A water pipe, 88.9 mm across, runs through a sheet-metal instrument box on a robot's deck, and this part closes one half of the opening round it, against splashes only. Datum is the point on the deck below the pipe's axis, which is 67 mm up. The opening reaches 110 mm to the side and 163 mm up, in a wall that ends 125 mm out, welded flush between the box's 3 mm sides, which end at 128 mm; another cover closes the far half, from the middle line. M5 threads wait behind the wall at 44 and 116 mm out, both 172 mm up, and at 116 mm out, 16 mm up. An M20 conduit union, 24 mm across flats, is held in this part at 92 mm out and 143 mm up. Crews must reach the instruments without moving the pipe. One per robot, 150 yearly.

Since the pipe stays in place, the cover has to come off sideways. It ends 0.3 mm from the middle line and has half a round cut-out there, 6 mm clear of the pipe, so the pipe can move without rubbing.

It carries nothing but a conduit, so 1.9 mm DC01 sheet will do, laser-cut flat with all its holes and painted. Three M5 screws hold it.

The outer edge lies at 126 mm and the lower part of the top edge at 181 mm. That reaches 16 and 18 mm past the opening, enough for the screws and to shed splashes, and stays 2 mm inside the box's outer face. The edge crosses the seam between wall and side, at 125 mm, so the weld must be ground flush there for the cover to lie flat. Near the middle the top edge steps up to 186 mm. The bottom stands 0.5 mm off the deck.

The screw holes are 6 mm for M5, to take up the play between sheet and threads. The union has a 20.5 mm hole, and its lock nut clears the edge of the opening behind.

CAD program (build123d, mm):

```python
"""Gland hatch, drawn lying flat. The origin is the brief's datum, on the wall's face: X runs out to the side, Y up and Z away from the wall."""

from build123d import *

T2 = 1.9
DECK_Z = 433
PIPE_D = 88.9
FEED_Z = 500
SENSOR_BOX_Y = 128
HATCH_SCREWS, HATCH_TOP, HATCH_STEP, FEED_GLAND = [(44, 172), (116, 172), (116, 16)], 181, (72, 186), (92, 143)  # out from the middle line, above the deck


def outline(points, plane=Plane.XY, corner=fillet):
    """A polygon; a third number rounds that corner."""
    with BuildSketch(plane) as sketch:
        Polygon(*[p[:2] for p in points], align=None)
        for p in points:
            if len(p) > 2:
                corner(sketch.vertices().sort_by_distance((p[0], p[1], 0))[0], p[2])
    return sketch.sketch


def boss(d, z0, z1, points=((0, 0),), plane=Plane.XY, mode=Mode.ADD):
    with Locations(*[plane.location * Pos(*p, (z0 + z1) / 2) for p in points]):
        Cylinder(d / 2, abs(z1 - z0), mode=mode)


def holes(d, z0, z1, points=((0, 0),), plane=Plane.XY):
    boss(d, z0, z1, points, plane, Mode.SUBTRACT)


def make_hatch():
    edge, (step, top) = SENSOR_BOX_Y - 2, HATCH_STEP
    with BuildPart() as p:
        extrude(outline([(0.3, 0.5, 2), (edge, 0.5, 2), (edge, HATCH_TOP, 2), (step, HATCH_TOP, 1), (step, top, 2), (0.3, top, 2)]), T2)
        holes(PIPE_D + 12, 0, T2, [(0, FEED_Z - DECK_Z)])
        holes(6, 0, T2, HATCH_SCREWS)
    return p.part


with BuildPart() as p:
    add(make_hatch())
    holes(20.5, 0, T2, [FEED_GLAND])

result = p.part
```
